- Robot elbow; holds two drives at right angles. 300 a year.
- Datum: elbow axis along y; x to the rear, z up.
- Reducer A: seat y = 62, body 124 mm, sixteen M6 on 135. Its motor: seat y = 22 facing −y, spigot 70, four M6 on 90, 80 mm square. A 30 × 47 × 7 seal lies between.
- Reducer B: axis along x at z = 155, seat x = −129, body 90, twelve M4 on 102.
- Motor B: 60 mm square, 116 long, 59 mm below, with a belt to be tensioned. Its plate takes M5 screws at x = −64, y = ±41, z = 118 and 138.
- Covers: y = −46, four M5 on 144; x = 95, four M4 on 72 × 121.
- Cable socket, 36 mm, four M3 on 38 × 38: y = 78, x = −6, z = 170.
- Stop block, 20 mm deep, two M10 24 apart, at z = 99, y = 83: 25 kN along x when the elbow runs into its buffer at full speed.
- The lower arm sweeps past at y = 90.
- Zero notches, 6 mm wide, face those of the lower arm (x = 76, y = 62) and of the forearm (x = −129, y = 65).
- Also a grease port to reducer A, an earth screw, a post for a cable clip, and four M6 on top for accessories.
- Peaks: 412 N m at A, 231 bending at B.

Two drives at right angles, with a belt and cables between them, need a closed, hollow shape. A cored sand casting in A356 gives it in one light piece, with all seats machined in the same metal.

The upper part is 142 by 134 mm outside round a room of 122 by 112, so its walls are 10 and 11 mm. It parts at y = 0 with 1.2 degrees of draft. The openings under the two covers also support the core.

Motor B's plate sits on four pads, 13 mm across, on cast ledges, so only small faces need cutting deep inside. Two slanting M6 threads from the top take long screws that push the plate down and tension the belt. A plugged M12 port lets a gauge reach it.

The stop block sits in a 10 mm deep pocket, which takes the thrust instead of the screws. At 223 degrees a second, or 3.9 rad/s, the elbow and all that it carries, about 12 kg m², bring 0.5 × 12 × 3.9² = 91 J. The buffer yields 1 mm for each 3.5 kN, so it passes on √(2 × 91 × 3.5) = 25 kN. That is 25,000 / (20 × 10) = 125 MPa, and A356-T6 yields at about 200; a pocket 5 mm deep would bear 250 MPa and give way. The boss round it ends at y = 88, 2 mm short of the lower arm, and can't rise, so the pocket's floor lies at y = 78 instead of 83. The boss is 84 mm long, which leaves about 18 mm of metal behind each end of the pocket. The stop block's designer is asked for 5 mm more at the foot of the elbow's block, so that its buffers stay where they are. Its M10 screws are 90 long, in threads 27 deep. These are drilled 31.5 mm from the floor, to y = 46.5, so the room's corner behind them is left solid from y = 40 outward, which leaves 10 mm to motor B.

The part in CadQuery (millimetres):

```python
"""Elbow housing. Axis 2 is the shoulder's, axis 3 the elbow's, with reducer A, and axis 4 reducer B's; motor 4 is motor B, and belt 4 its belt."""

import math
import cadquery as cq

FORE_UP = 155
DRAFT = 1.2
STOCK = 2.5  # on the machined faces of castings
LEAD = 0.5  # lead-in chamfer of seats and spigots
BORED_PLAY = 0.03
NOTCH, NOTCH_RUN = (6, 4), 10  # zero notches, width and depth: at an axis's zero a pin lies in the two on either side of its joint
PITCH = {2.5: 0.45, 3: 0.5, 4: 0.7, 5: 0.8, 6: 1, 8: 1.25, 10: 1.5, 12: 1.75}
CLEAR = {2.5: 2.9, 3: 3.4, 4: 4.5, 5: 5.5, 6: 6.6, 8: 9, 10: 11, 12: 13.5}
MOTOR_80 = dict(spigot=70, pcd=90, screw=6)
CYCLO_145 = dict(body=124, spigot=8, pcd=135, count=16, screw=6, sleeve=30, seal=47, motor=MOTOR_80, gap=40, pilot=6, room=(82, 20), tapped=17)
GEAR_WAY = 9  # the bore round an input gear's sleeve is so much wider; both seats are set from it
RING_LEAD = 1  # eases an O-ring into its bore
SEAL_W = 7  # DIN 3760
WAVE_25 = dict(pcd=102, count=12, screw=4, body=90)
ELBOW_EARTH_AT = (70, 160)
EARTH_SPOT = (14, 1)
STOP = dict(width=44, depth=20, splay=23, pitch=24, sunk=10, screw=10, tapped=27)  # stop block of axis 3, sunk so deep that its pocket doesn't yield; its ends are splayed, so that the buffers follow the hub
STOP_3 = dict(angle=0, r=89, y=78)  # y is the floor of its pocket
ELBOW_SEAT, ELBOW_SIDE, CAP_SEAT, BARREL_R = 62, -42, -46, 80
NOSE_X, NOSE_R, TAIL_X = -129, 66, 95
BARREL_NOTCH, NOSE_NOTCH = 76, 65  # the zero notches of axes 3 and 4, from their axes
NOSE_BLEND = [(-133, 0), (-124, 0.14), (-115, 0.46), (-106, 0.76), (-97, 0.94), (-88, 1)]  # x, and how far the round nose has grown into the chest
CHEST, CHEST_R = (142, 134), (18, 14)  # width and height; corners above and below
THROAT, FACET = (-106, 85), (18, -25)  # the neck's front corner; how far its facet stands back, and where that begins
TOP_PAD, TOP_PAD_X, TOP_PAD_Z, TOP_PAD_PITCH = (16, 70), (-78, 48), 236, 54
TOP_PAD_BLEND = [(212, 8), (222, 5), (224, 2.8), (227, 1.6), (TOP_PAD_Z + STOCK, 0)]  # z, and how far a pad's foot spreads there
WEDGE, WEDGE_W = [(-127, 205), (-127, 224, 2), (-80, 231), (-80, 205)], 42
TOP_HOLE_X = -48
TOP_HOLE_PITCH = 52
INLET, INLET_Y, INLET_BOSS = (-6, 170), 78, 64
INLET_SOCKET = dict(holes=38, d=36)
CLIP_POST = dict(x=42, z=190)  # stands on the room's wall at +y, and holds a cable clip over axis 4
BELT_PORT = dict(x=-82, z=128, plug=12)  # a gauge reaches belt 4's span through it
CHEST_ROOM, CHEST_MOUTH, CHEST_ROOM_X = (122, 112, 14), (116, 108, 14), (-100, 83)
THROAT_ROOM, THROAT_FLOOR = [(-93, -22), (-80, -35), (70, -35), (70, 48), (-93, 48)], 62
STOP_3_BACKING = (40, 110)  # the room's corner is filled from this y up to this z, behind the threads of axis 3's stop
MOTOR_ROOM_R, LEAD_WAY = 63, [(-45, -35), (70, -35), (70, 19.5), (-45, 19.5)]
LEDGE_X, LEDGE_Y, LEDGE_Z, LEDGE_HOLES = -64, (34, 48), (110, 146), (41, (118, 138))  # seats of motor 4's plate
LEDGE_PAD, LEDGE_SPOT = (13, 1.5), 20  # a pad round each thread stands so far out of the raw ledge once it is faced
CAP_PCD = 144
REAR_PITCH = (72, 121)
PLATE_4 = dict(t=6, top=161)
X, Y, Z = cq.Vector(1, 0, 0), cq.Vector(0, 1, 0), cq.Vector(0, 0, 1)
FLIP = cq.Location((0, 0, 0), (1, 0, 0), 180)


def shift(x, y, z):
    return cq.Location((x, y, z))


def spin(angle):
    return cq.Location((0, 0, 0), (0, 0, 1), angle)


def facing(point, way, across=None):
    """A place whose z points that way: out of a face, or along a shaft."""
    return cq.Location(cq.Plane(point, across or (Z if abs(way.x) > 0.5 else X), way))


def lift(places, height):
    return [place * shift(0, 0, height) for place in places]


def bolt_circle(place, pcd, count, start=0):
    return [place * spin(start + 360 * k / count) * shift(pcd / 2, 0, 0) for k in range(count)]


def corners(place, width, height):
    return [place * shift(i * width / 2, j * height / 2, 0) for i, j in ((1, 1), (-1, 1), (-1, -1), (1, -1))]


def pair(place, apart):
    return [place * shift(way * apart / 2, 0, 0) for way in (1, -1)]


def radial(hub, angle, r):
    """A place in a hub's face whose x points away from its axis; the angle counts from the hub's x."""
    return hub * spin(angle) * shift(r, 0, 0)


def stop_place(x, z, stop):
    """The seat of a stop block beside the axis at x, z; its x runs along the tangent."""
    return radial(facing((x, stop["y"], z), Y, Z), stop["angle"], stop["r"] + STOP["depth"] / 2) * spin(90)


DRIVE_3 = facing((0, ELBOW_SEAT, 0), Y, Z)
DRIVE_4 = facing((NOSE_X, 0, FORE_UP), -X)
CLOCK_3 = 180 / CYCLO_145["count"]
CAP = facing((0, CAP_SEAT, 0), -Y)
CAP_HOLES = bolt_circle(CAP, CAP_PCD, 4)
REAR = facing((TAIL_X, 0, FORE_UP), X, Y)
REAR_HOLES = corners(REAR, *REAR_PITCH)
TOP_PAD_HOLES = [hole for x in TOP_PAD_X for hole in pair(facing((x, 0, TOP_PAD_Z), Z, Y), TOP_PAD_PITCH)]
JACK_TIPS = [cq.Vector(LEDGE_X + PLATE_4["t"] / 2, way * TOP_HOLE_PITCH / 2, PLATE_4["top"]) for way in (1, -1)]
JACK_WAY = cq.Vector(TOP_HOLE_X, TOP_HOLE_PITCH / 2, FORE_UP + CHEST[1] / 2) - JACK_TIPS[0]
TOP_HOLES = [facing(tip + JACK_WAY, JACK_WAY.normalized(), Y) for tip in JACK_TIPS]
INLET_FACE = facing((INLET[0], INLET_Y, INLET[1]), Y)
INLET_HOLES = corners(INLET_FACE, INLET_SOCKET["holes"], INLET_SOCKET["holes"])
ELBOW_EARTH = facing((ELBOW_EARTH_AT[0], CHEST[0] / 2 - EARTH_SPOT[1], ELBOW_EARTH_AT[1]), Y)
POST_HOLE = facing((CLIP_POST["x"], CHEST[0] / 2 - EARTH_SPOT[1], CLIP_POST["z"]), Y)
BELT_PORT_FACE = facing((BELT_PORT["x"], CHEST[0] / 2, BELT_PORT["z"]), Y)
STOP_3_SEAT = stop_place(0, 0, STOP_3)
ELBOW_NOTCHES = [radial(DRIVE_3, 90, BARREL_NOTCH), radial(DRIVE_4, 90, NOSE_NOTCH)]
GREASE_3 = facing((BARREL_R - 2, ELBOW_SEAT - 15, 0), X)
LEDGE_TAPS = [facing((LEDGE_X, way * LEDGE_HOLES[0], z), X) for way in (1, -1) for z in LEDGE_HOLES[1]]


def put(shape, *places):
    """Copies of a shape drawn at the origin, one in each place."""
    return cq.Workplane().newObject([shape.val().moved(place) for place in places])


def outline(points, plane="XY"):
    """A face through points; a third number rounds that corner."""
    face = cq.Face.makeFromWires(cq.Wire.makePolygon([cq.Vector(p[0], p[1], 0) for p in points], close=True))
    for x, y, r in (p for p in points if len(p) > 2 and p[2]):
        corner = min(face.Vertices(), key=lambda v: (v.Center() - cq.Vector(x, y, 0)).Length)
        face = face.fillet2D(r, [corner])
    workplane = cq.Workplane(plane)
    return workplane.newObject([face.moved(cq.Location(workplane.plane))])


def rounded(width, height, radius):
    w, h = width / 2, height / 2
    return outline([(w, h, radius), (-w, h, radius), (-w, -h, radius), (w, -h, radius)])


def loft(sections, ruled=False):
    return cq.Workplane(obj=cq.Solid.makeLoft([section.wires().val() for section in sections], ruled))


def turn(points, *places):
    """Revolves a half section of (radius, z) points about each place's z."""
    return put(outline(points, "XZ").revolve(360, (0, 0, 0), (0, 1, 0)), *places)


def sink(places, d, depth):
    return put(cq.Workplane().circle(d / 2).extrude(-depth), *places)


def spot(places, d, height):
    """Clears a round place down to its face."""
    return put(cq.Workplane().circle(d / 2).extrude(height), *places)


def skim(place, width, height, above=12):
    """Takes the stock off a face."""
    return put(cq.Workplane().rect(width, height).extrude(above), place)


def seat(place, d, depth, lead=LEAD):
    """A bore that centres something, with its lead-in."""
    return turn([(0, 0), (d / 2 + lead, 0), (d / 2, -lead), (d / 2, -depth), (0, -depth)], place)


def fit(d):
    """The seat for a bought spigot, H7."""
    return d + BORED_PLAY


def notch(places, depth=NOTCH[1]):
    """Zero notches, from these places outward."""
    return put(cq.Workplane().center(NOTCH_RUN / 2, 0).slot2D(NOTCH_RUN + NOTCH[0], NOTCH[0]).extrude(-depth), *places)


def stop_pocket(place, play=0.1):
    """The pocket that takes a stop block's thrust."""
    half, y = STOP["width"] / 2 + play, STOP["depth"] / 2 + play
    lean = y * math.tan(math.radians(STOP["splay"]))
    section = outline([(half + lean, -y, 3), (half - lean, y, 3), (lean - half, y, 3), (-half - lean, -y, 3)])
    return put(section.extrude(STOP["sunk"] + 2), place)


def tap(places, size, depth):
    """A blind thread, drilled three pitches deeper."""
    r, core, drilled = size / 2, (size - PITCH[size]) / 2, depth + 3 * PITCH[size]
    return turn([(0, 0), (r, 0), (r, -depth), (core, -depth), (core, -drilled), (0, -drilled)], *places)


def chest_outline(grown=1):
    """The section of the elbow's upper part; top and bottom fall away from the parting."""
    w, h = (NOSE_R + grown * (size / 2 - NOSE_R) for size in CHEST)
    edge = h - w * math.tan(math.radians(DRAFT))
    above, below = (r + (1 - grown) * (NOSE_R - 3 - r) for r in CHEST_R)
    return outline([(0, -h), (w, -edge, below), (w, edge, above), (0, h), (-w, edge, above), (-w, -edge, below)])


def throat_outline(y, back=0):
    """The barrel about axis 3, and the neck that rises from it."""
    inset = abs(y) * math.tan(math.radians(DRAFT))
    r, (x, z) = BARREL_R - inset, (THROAT[0] + back + inset, THROAT[1])
    angle = math.atan2(z, x) + math.acos(r / math.hypot(x, z))
    return (
        cq.Workplane("XZ", origin=(0, y, 0))
        .moveTo(r * math.cos(angle), r * math.sin(angle))
        .threePointArc((0, -r), (r, 0))
        .lineTo(r, FORE_UP - 30)
        .lineTo(x, FORE_UP - 30)
        .lineTo(x, z)
        .close()
    )


def top_pad_outline(x, z, spread):
    """A section of an accessory pad, drafted both ways from the parting."""
    ridge, half = TOP_PAD[0] / 2 + spread, TOP_PAD[1] / 2 + spread
    end, r = ridge - half * math.tan(math.radians(DRAFT)), 3 + spread
    section = outline([(ridge, 0, 0), (end, half, r), (-end, half, r), (-ridge, 0, 0), (-end, -half, r), (end, -half, r)])
    return put(section, shift(x, 0, z))


def chest_axis(x):
    return facing((x, 0, FORE_UP), X, Y)


def elbow_pattern():
    front, rear, rise = NOSE_X - STOCK, TAIL_X + STOCK, math.tan(math.radians(DRAFT)) * CHEST[0] / 2
    chest_x = NOSE_BLEND[-1][0]
    plan = [(front - rise, 0), (front, -CHEST[0] / 2 - 1), (rear, -CHEST[0] / 2 - 1), (rear + rise, 0), (rear, CHEST[0] / 2 + 1), (front, CHEST[0] / 2 + 1)]
    r = BARREL_R - 1.5
    body = (
        loft([put(chest_outline(grown), chest_axis(x)) for x, grown in NOSE_BLEND])
        .union(put(chest_outline().extrude(rear + rise - chest_x), chest_axis(chest_x)))
        .intersect(outline(plan).extrude(2 * FORE_UP))
        .union(loft([throat_outline(ELBOW_SIDE, FACET[0]), throat_outline(FACET[1]), throat_outline(0), throat_outline(ELBOW_SEAT - 2)], ruled=True))
        .union(turn([(0, -10), (r, -10), (r - 0.5, STOCK), (0, STOCK)], DRIVE_3))
        .union(turn([(0, -6), (r, -6), (r - 0.2, STOCK), (0, STOCK)], CAP))
    )
    for x in TOP_PAD_X:
        body = body.union(loft([top_pad_outline(x, *layer) for layer in TOP_PAD_BLEND], ruled=True))
    stop_boss = rounded(STOP["width"] + 40, STOP["depth"] + 14, 6).extrude(24 + STOP["sunk"], taper=2 * DRAFT)
    r, deep = CYCLO_145["room"][0] / 2, CYCLO_145["room"][1]
    return (
        body.union(outline(WEDGE, "XZ").extrude(WEDGE_W / 2, both=True, taper=DRAFT))
        .union(turn([(0, -20), (INLET_BOSS / 2 + 1, -20), (INLET_BOSS / 2, STOCK), (0, STOCK)], INLET_FACE))
        .union(put(stop_boss, STOP_3_SEAT * shift(0, 0, -24)))
        .cut(turn([(0, STOCK + 1), (r + 1, STOCK + 1), (r, -deep, 5), (0, -deep)], DRIVE_3))
    )


def elbow_room():
    front, rear = CHEST_ROOM_X
    throat = outline([(*p, 5) for p in THROAT_ROOM]).extrude(FORE_UP - THROAT_FLOOR - 40)
    lead_way = outline([(*p, 5) for p in LEAD_WAY]).extrude(THROAT_FLOOR)
    floor = CAP_SEAT - ELBOW_SEAT + CYCLO_145["gap"]
    motor_room = [(0, STOCK), (MOTOR_ROOM_R, STOCK), (MOTOR_ROOM_R, floor, 3), (MOTOR_ROOM_R - 5, floor), (MOTOR_ROOM_R - 6, floor + STOCK), (0, floor + STOCK)]
    room = (
        put(rounded(*CHEST_ROOM).extrude(rear - front), chest_axis(front))
        .union(put(rounded(*CHEST_MOUTH).extrude(TAIL_X + 2 * STOCK - rear), chest_axis(rear)))
        .union(throat.translate((0, 0, THROAT_FLOOR)))
        .union(lead_way.translate((0, 0, THROAT_FLOOR / 2)))
        .union(turn(motor_room, CAP))
        .union(sink(lift([DRIVE_4], 2 * STOCK), WAVE_25["body"] - 2 * STOCK, front - NOSE_X + 4 * STOCK))
    )
    for way in (1, -1):  # ledges for motor 4's plate
        ledge = cq.Workplane().box(2 * (LEDGE_X - LEDGE_PAD[1] - front), 40, LEDGE_Z[1] - LEDGE_Z[0])
        room = room.cut(ledge.translate((front, way * (LEDGE_Y[0] + 20), sum(LEDGE_Z) / 2)))
    backing = cq.Workplane().box(STOP["width"], CHEST[0], CHEST[1], centered=(True, False, False))
    return (
        room.cut(sink(lift(LEDGE_TAPS, STOCK), LEDGE_PAD[0], STOCK + LEDGE_PAD[1]))
        .cut(backing.translate((0, STOP_3_BACKING[0], STOP_3_BACKING[1] - CHEST[1])))
    )


unit = CYCLO_145
motor = unit["motor"]
back = DRIVE_3 * shift(0, 0, -unit["gap"]) * FLIP

body = (
    elbow_pattern()
    .cut(elbow_room())
    .cut(spot([DRIVE_3], 2 * BARREL_R, STOCK + 1))
    .cut(spot([CAP], 2 * BARREL_R, STOCK + 1))
    .cut(spot([back], 2 * MOTOR_ROOM_R - 8, STOCK + 1))
)

# The seats of a cycloidal reducer, its motor and the lip seal between them.
body = (
    body.cut(seat(DRIVE_3, fit(unit["body"]), unit["spigot"] + 1, RING_LEAD))
    .cut(sink([DRIVE_3], unit["sleeve"] + GEAR_WAY, unit["gap"]))
    .cut(tap(bolt_circle(DRIVE_3, unit["pcd"], unit["count"], CLOCK_3), unit["screw"], unit["tapped"]))
    .cut(seat(back, fit(motor["spigot"]), unit["pilot"]))
    .cut(seat(back * shift(0, 0, -unit["pilot"]), unit["seal"], SEAL_W + 0.5))
    .cut(tap(bolt_circle(back, motor["pcd"], 4, 45), motor["screw"], 2 * motor["screw"] + 3))
)

result = (
    body.cut(tap(CAP_HOLES, 5, 13))
    .cut(spot([DRIVE_4], 2 * NOSE_R + 10, 10))
    .cut(seat(DRIVE_4, fit(WAVE_25["body"]), CHEST_ROOM_X[0] - NOSE_X))
    .cut(tap(bolt_circle(DRIVE_4, WAVE_25["pcd"], WAVE_25["count"]), WAVE_25["screw"], 13))
    .cut(skim(REAR, CHEST[0] + 10, CHEST[1] + 10))
    .cut(tap(REAR_HOLES, 4, 8))
    .cut(spot(LEDGE_TAPS, LEDGE_SPOT, STOCK + 1))
    .cut(tap(LEDGE_TAPS, 5, 12))
    .cut(skim(facing((0, 0, TOP_PAD_Z), Z), 2 * CHEST[0], CHEST[0]))
    .cut(tap(TOP_PAD_HOLES, 6, 12))
    .cut(sink(lift(TOP_HOLES, 2), 6, 16))
    .cut(spot([INLET_FACE], INLET_BOSS + 4, 5))
    .cut(sink([INLET_FACE], INLET_SOCKET["d"] + 0.5, 25))
    .cut(tap(INLET_HOLES, 3, 8.5))
    .cut(spot([ELBOW_EARTH, POST_HOLE], EARTH_SPOT[0], 5))
    .cut(sink([ELBOW_EARTH], 5, 12))
    .cut(sink([POST_HOLE], CLEAR[5], 12))
    .cut(sink([BELT_PORT_FACE], BELT_PORT["plug"], 15))
    .cut(sink([BELT_PORT_FACE], BELT_PORT["plug"] - PITCH[BELT_PORT["plug"]], CHEST[0] / 2 - LEDGE_Y[0] + 1))
    .cut(stop_pocket(STOP_3_SEAT))
    .cut(tap(pair(STOP_3_SEAT, STOP["pitch"]), STOP["screw"], STOP["tapped"]))
    .cut(notch(ELBOW_NOTCHES))
    .cut(spot([GREASE_3], 12, 5))
    .cut(sink([GREASE_3], 6, 10))
    .cut(sink([GREASE_3], 5, 40))
)
```
